- Holds three copper segments down on the plastic hub of a small commutator while epoxy sets, then helps them bear a light skimming cut.
- The segments form a broken cylinder 4.7 mm across.
- Datum: the front of the segments' wire tangs. Lugs on the hub end at 0.86 mm; the brushes start at 2.4 mm, and the rotor can float 0.15 mm toward them.
- A disc with a 6.7 mm bore is passed over afterwards.
- It must not connect the segments, which carry 6 V.
- Speed 5,600 rpm; 200,000 a year.

A band that bridges three live segments has to insulate, and to clamp without a fastener it has to stretch. Moulded nylon does both. The bore is 4.65, so sliding over 4.7 strains it by 1.1%. It springs back from that and draws the segments inward. Spinning adds little: each segment weighs under 0.1 g and pulls outward with less than 0.1 N.

The ring is 1.2 long. Against the hub's lugs it ends at 2.06, which leaves 0.34 to the brushes, or 0.19 with the rotor floated back. At 6.2 outside it passes the disc with 0.25 all round, and has a wall of about 0.8.

Both ends of the bore have 0.1 chamfers, so either end can go on first and the edge doesn't catch on the copper.

CAD program (FreeCAD, mm):

```python
"""Commutator ring. Stretched over the segments next to their tangs, which draws them down on the hub.
z = 0 is the end that lies on the hub's lugs, 0.86 behind the front of the tangs; the brushes are toward +z."""

import FreeCAD as App
import Part
from FreeCAD import Vector

PLASTIC_PRESS = 0.05
EDGE = 0.1  # broken edges
COMMUTATOR_D = 4.7
RING_D = 6.2
RING_L = 1.2

bore = (COMMUTATOR_D - PLASTIC_PRESS) / 2
part = Part.makeCylinder(RING_D / 2, RING_L).cut(Part.makeCylinder(bore, RING_L + 2, Vector(0, 0, -1)))
bore_edges = [e for e in part.Edges if isinstance(e.Curve, Part.Circle) and abs(e.Curve.Radius - bore) < 1e-6]
part = part.makeChamfer(EDGE, bore_edges)

result = part
Part.show(result)
```
